- Last tilting piece of a robot's wrist; it carries the turning tool flange. 400 a year.
- Datum: where the tilt axis (x) crosses the flange axis (z).
- It swings through ±115 degrees in a fork 53 mm wide, with 36 mm free behind the datum.
- On z: two bearings, 37 x 9 mm, at 24 to 33 and 38 to 47; a seal, 37 x 5, at 48 to 53. The flange's plate turns at 55.
- Two mitre gears, 39 mm across, mesh round the datum, one on z and one from -x. The first is fitted from behind, where a 40 mm cap then closes the body; the second comes in from the side, with the journal below.
- At x = +25: a wheel with a 14 mm spigot, a 45 mm shoulder and four M5 screws on a 32 mm circle.
- At x = -25: a bearing journal with a plug of 41.05 mm.
- Peak torque 45 N m about x; 10 kg load. The zero position must show.

A body that swings in a tight fork wants to be a ball. This one has a radius of 34 mm, 2 mm clear of the fork, with a 48 mm nose for the flange's bearings. It is turned from C45, which gives firm seats and strong threads in thin walls.

Flats at x = ±25 leave 1.5 mm to each side of the fork. Each is a disc 46 mm across, just enough for the 45 mm shoulder.

The bore runs right through: 40 mm at the rear for gears and cap, then two bearing seats of 36.99 mm with a 5 mm shoulder between them. The bearings go in from opposite ends and brace against it. The front seat runs on to the end at z = 54 and also takes the seal.

On the left, the M5 threads sit where the wall is about 8.5 mm thick; at the centre it is only 5. On the right a 41 mm bore takes the journal's plug with 0.05 mm of press. A pin hole in the nose marks zero.

CAD program (build123d, mm):

```python
"""Tilt body."""

import math
from types import SimpleNamespace as Sizes
from build123d import *

EDGE = 0.5
SHRINK = 0.0024  # of the diameter, at the least; such wheels go on dry, at 160 C, over a bare shaft from liquid nitrogen
ZERO_MARK = (3, 2.5)  # a pair of pin holes across each joint, in line when the axis is at zero
TILT_SCREW = 5
MAIN_MOTOR = Sizes(square=100, flange=10, body=132, length=175, tail=92, pilot=80, circle=115, screw=8, hole=9,
                   shaft=(24, 29), nose=0, socket=10, pin=(4, 22), rotor=(50, 62))
ELBOW_MOTOR = Sizes(square=70, flange=7, body=92, length=118, tail=60, pilot=50, circle=80, screw=5, hole=5.5,
                    shaft=(14, 27), nose=0, socket=8, pin=(3, 16), rotor=(37, 46))
ROLL_MOTOR = Sizes(square=60, flange=7, body=82, length=108, tail=54, pilot=50, circle=70, screw=4, hole=4.5,
                   shaft=(14, 21), nose=0, socket=8, pin=(3, 16), rotor=(28, 32))
LAY_TEETH = 13
FLOAT = 2
END_GAP = 2


def gearing(**sizes):
    """The levels and centre distances that follow from a gearbox's teeth and bearings."""
    g = Sizes(**sizes)
    g.outer_at = g.outer_seal[2] + 6
    g.shoulder_at = g.outer_at + g.outer[2]
    g.split = g.shoulder_at + 3
    g.web_at = g.split + 1 + g.flange[1]
    g.rim_top = g.web_at + g.web + g.wheel_screws[0]
    g.lay_wheel_at = g.rim_top + 3
    g.floor = g.lay_wheel_at + g.lay_width + FLOAT + END_GAP
    g.inner_seal_at = g.floor + g.inner[2] + 1
    g.top = g.inner_seal_at + g.inner_seal[2] + 3
    g.needle_ends = (g.split - g.needle[2] - 1, g.floor + g.needle[2] + 1)
    g.lay_ends = (g.needle_ends[0] - 1, g.needle_ends[1] + 1)
    g.pocket_ends = (g.lay_ends[0] - FLOAT, g.lay_ends[1] + g.bush[2] + FLOAT)
    g.spring_room = g.bush[2] - g.bush[4] + FLOAT
    g.lay_out = g.module * (g.teeth + LAY_TEETH) / 2
    g.lay_teeth_at, g.wheel_seat = g.rim_top - g.width - 1, g.needle[0] + 2
    g.wheel_pilot = g.inner[0] + 2 * g.collar
    g.wheel_fit = round(g.wheel_seat * (1 + SHRINK), 2)
    g.pinion_at = g.rim_top + 1.5 + g.pinion
    g.motor_out = g.fine * (g.lay_teeth + g.motor_teeth) / 2
    return g


MAIN = gearing(name="Main", module=2, teeth=129, width=28, fine=1, lay_teeth=157, lay_width=13, motor_teeth=12, pinion=18.5, bush=(10, 15, 16, 20, 2.5),
               bore=66, ends=(109, 80), flange=(158, 12), web=10, collar=5, outer=(120, 165, 29), inner=(90, 125, 23),
               outer_seal=(115, 150, 12), inner_seal=(85, 110, 12), needle=(20, 26, 16), top_needle=(20, 26, 18), spring=(15.5, 28, 170),
               wheel_screws=(8, 20, 8, 140), link_screws=(10, 35, 12, 90), link_dowel=(8, 20), grip=16, lid_screw=(8, 25), lid_grip=11, rim=22,
               dowel=(8, 20), motor=MAIN_MOTOR, motor_screw=25)
ELBOW = gearing(name="Elbow", module=1.5, teeth=109, width=25, fine=0.7, lay_teeth=165, lay_width=9, motor_teeth=13, pinion=14.5, bush=(6, 10, 16, 14, 2),
                bore=40, ends=(64, 44.5), flange=(98, 11), web=10, collar=3, outer=(70, 100, 20), inner=(50, 72, 15),
                outer_seal=(68, 90, 10), inner_seal=(48, 62, 8), needle=(15, 21, 12), top_needle=(15, 21, 12), spring=(10.5, 29, 115),
                wheel_screws=(6, 20, 8, 85), link_screws=(6, 25, 12, 53), link_dowel=(6, 12), grip=12, lid_screw=(5, 20), lid_grip=10, rim=16,
                dowel=(5, 12), motor=ELBOW_MOTOR, motor_screw=16)
ROLL = gearing(name="Roll", module=1.25, teeth=87, width=14, fine=0.7, lay_teeth=118, lay_width=7, motor_teeth=13, pinion=14.5, bush=(4, 8, 12, 12, 2),
               bore=22, ends=(54, 29), flange=(85, 8), web=5, collar=2.5, outer=(60, 85, 13), inner=(35, 55, 10),
               outer_seal=(58, 80, 8), inner_seal=(32, 47, 7), needle=(12, 16, 10), top_needle=(12, 16, 10), spring=(8.5, 24, 33),
               wheel_screws=(5, 12, 6, 74), link_screws=(6, 20, 8, 37), link_dowel=(6, 12), grip=10, lid_screw=(5, 20), lid_grip=10, rim=15,
               dowel=(5, 12), motor=ROLL_MOTOR, motor_screw=16)
FITS = {"h5": {10: (-6, 0), 18: (-8, 0), 30: (-9, 0), 50: (-11, 0)}, "k5": {10: (1, 7), 18: (1, 9), 30: (2, 11), 50: (2, 13), 80: (2, 15)},
        "m5": {50: (9, 20), 80: (11, 24), 120: (13, 28)}, "H6": {18: (0, 11), 30: (0, 13), 50: (0, 16), 80: (0, 19), 120: (0, 22)},
        "M6": {30: (-17, -4), 50: (-20, -4)}, "N6": {30: (-24, -11), 50: (-28, -12), 80: (-33, -14)}, "R6": {18: (-31, -20), 30: (-37, -24)},
        "P6": {30: (-31, -18)}, "P7": {80: (-51, -21), 120: (-59, -24), 180: (-68, -28)}}
HOUSING = 1
TIGHT_ON_SHAFT, TIGHT_IN_STEEL, TIGHT_IN_ALLOY = ("k5", "H6"), ("h5", "M6"), ("h5", "N6")
PRESSED_IN_AXLE, PRESSED_IN_GEAR = ("h5", "N6"), ("h5", "P6")
BEARING_FITS = {**dict.fromkeys((MAIN.outer, MAIN.inner, ELBOW.outer, ELBOW.inner), ("m5", "P7")), ROLL.outer: TIGHT_ON_SHAFT, ROLL.inner: TIGHT_IN_ALLOY,
                **dict.fromkeys((MAIN.needle, MAIN.top_needle), ("h5", "N6")), **dict.fromkeys((ELBOW.needle, ROLL.needle), ("h5", "R6"))}


def seat_limits(size, side):
    """The least and the largest diameter of a bearing's seat on its shaft or in its housing."""
    steps = FITS[BEARING_FITS[size][side]]
    return next([size[side] + limit / 1000 for limit in band] for most, band in steps.items() if size[side] <= most)


def fitted(size, side):
    """The diameter that the seat is cut to: the middle of its band."""
    return round(sum(seat_limits(size, side)) / 2, 2)


def polar(radius, angle, centre=(0, 0)):
    return centre[0] + radius * math.cos(math.radians(angle)), centre[1] + radius * math.sin(math.radians(angle))


SHAFT_REAR_BEARING, SHAFT_FRONT_BEARING = (15, 24, 5), (15, 32, 9)
BEARING_FITS.update({SHAFT_REAR_BEARING: PRESSED_IN_AXLE, SHAFT_FRONT_BEARING: TIGHT_ON_SHAFT})
MITRE = Sizes(module=2, teeth=18, face=9, nose=18, front=11, back=23, bore=12, hub=24, screw=(5, 12))
TILT_BEARING, CROSS_BEARING, WEB_BEARING = (45, 58, 7), (10, 26, 8), (8, 16, 5)
DOUBLE_BEARING = (12, 28, 12)
TURN_BEARING = (17, 35, 14)
FLANGE_BEARING = (20, 37, 9)
BEARING_FITS.update({WEB_BEARING: TIGHT_ON_SHAFT, **dict.fromkeys((TILT_BEARING, CROSS_BEARING), TIGHT_IN_ALLOY),
                     DOUBLE_BEARING: PRESSED_IN_GEAR, **dict.fromkeys((TURN_BEARING, FLANGE_BEARING), TIGHT_IN_STEEL)})
TILT_BALL, TILT_HALF, TILT_NOSE, TILT_ENDS, TILT_SHOULDER = 34, 25, 48, (-26, 54), 5
MITRE_ROOM = 40
MITRE_SHIM = 1
TILT_SPIGOT = (14, 4)
TILT_SCREWS = 32
TRUNNION = (41, 20)
ON_PLANE = (Align.CENTER, Align.CENTER, Align.MIN)


def spots(plane, height, points, way=1):
    """Places at points of a level, each with its z along the plane's normal or against it."""
    return [Plane(plane.from_local_coords((*p, height)), plane.x_dir, plane.z_dir * way).location for p in points]


def circle_of(count, diameter, start=0, centre=(0, 0)):
    return [polar(diameter / 2, start + 360 * k / count, centre) for k in range(count)]


def boss(plane, points, d, start, end, draft=0, mode=Mode.ADD):
    """Round bosses, or with Mode.SUBTRACT bores, from one level to another."""
    with Locations(*spots(plane, start, points, 1 if end > start else -1)):
        if draft:
            Cone(d / 2 + abs(end - start) * math.tan(math.radians(draft)), d / 2, abs(end - start), align=ON_PLANE, mode=mode)
        else:
            Cylinder(d / 2, abs(end - start), align=ON_PLANE, mode=mode)


def bore(plane, points, d, start, end):
    boss(plane, points, d, start, end, mode=Mode.SUBTRACT)


def blind(places, d, depth, core, extra, tip=140):
    """Blind holes that are tapped or reamed to a depth, and drilled a little deeper."""
    point = core / 2 / math.tan(math.radians(tip / 2))
    hole = revolved([(0, 1), (0, -depth - extra - point), (core / 2, -depth - extra), (core / 2, -depth), (d / 2, -depth), (d / 2, 1)])
    with Locations(*places):
        add(hole, mode=Mode.SUBTRACT)


def reamed(places, d, depth, **drill):
    blind(places, d, depth, d - 0.2, 0.5, **drill)


def zero_mark(plane, angle, radius, height):
    reamed([plane.location * Rot(0, 0, angle) * Pos(radius, 0, height) * Rot(0, 90, 0)], *ZERO_MARK, tip=118)


def revolved(points):
    with BuildPart() as body:
        revolve(Face(Wire.make_polygon([(r, 0, z) for r, z in points])), Axis.Z)
    return body.part


def turned(start, outside, inside=(), edge=EDGE):
    """A turned blank along z. outside and inside are steps from start, (diameter, up to) or for a cone (first, last diameter, up to);
    outer corners are chamfered."""
    def chain(steps):
        ends = [end for step, low in zip(steps, [start] + [s[-1] for s in steps]) for end in ((step[0] / 2, low), (step[-2] / 2, step[-1]))]
        return [end for end, last in zip(ends, [None] + ends) if end != last]
    corners = chain(outside) + chain(inside or [(0, outside[-1][-1])])[::-1]
    points = []
    for before, here, after in zip(corners[-1:] + corners, corners, corners[1:] + corners[:1]):
        come, go = Vector(here) - Vector(before), Vector(after) - Vector(here)
        if here[0] and edge and come.cross(go).Z > 0.95 * come.length * go.length and min(come.length, go.length) > 1.5 * edge:
            points += [tuple(Vector(here) - come.normalized() * edge)[:2], tuple(Vector(here) + go.normalized() * edge)[:2]]
        else:
            points.append(here)
    return revolved(points)


AXIS = [(0, 0)]
MITRE_SEAT = MITRE.back + MITRE_SHIM
FLANGE_BEARINGS = [MITRE_SEAT + k * (FLANGE_BEARING[2] + TILT_SHOULDER) for k in (0, 1)]
TILT_SIDE = Plane((0, 0, 0), (0, 0, 1), (1, 0, 0))  # the tilt body is drawn along z, with the tilt axis along x


def tilt_body_blank():
    rear, front = TILT_ENDS
    with BuildPart() as body:
        Sphere(TILT_BALL)
        split(bisect_by=Plane.XY.offset(rear))
        add(turned(0, [(TILT_NOSE, front)], edge=1))
        bore(Plane.XY, AXIS, FLANGE_BEARING[1] - 4, rear, front)
        bore(Plane.XY, AXIS, fitted(FLANGE_BEARING, HOUSING), rear, FLANGE_BEARINGS[1] - TILT_SHOULDER)
        bore(Plane.XY, AXIS, fitted(FLANGE_BEARING, HOUSING), FLANGE_BEARINGS[1], front)
        bore(Plane.XY, AXIS, MITRE_ROOM, rear, MITRE_ROOM / 2 - 1)
    return body.part


with BuildPart() as body:
    add(tilt_body_blank())
    Box(2 * TILT_HALF, 200, 200, mode=Mode.INTERSECT)
    bore(TILT_SIDE, AXIS, TRUNNION[0], 0, -TILT_HALF)
    bore(TILT_SIDE, AXIS, TILT_SPIGOT[0], 0, TILT_HALF)
    bore(TILT_SIDE, circle_of(4, TILT_SCREWS, 45), TILT_SCREW, 0, TILT_HALF)
    zero_mark(Plane.XY, 180, TILT_NOSE / 2, TILT_ENDS[1] - 4.5)

result = body.part
```
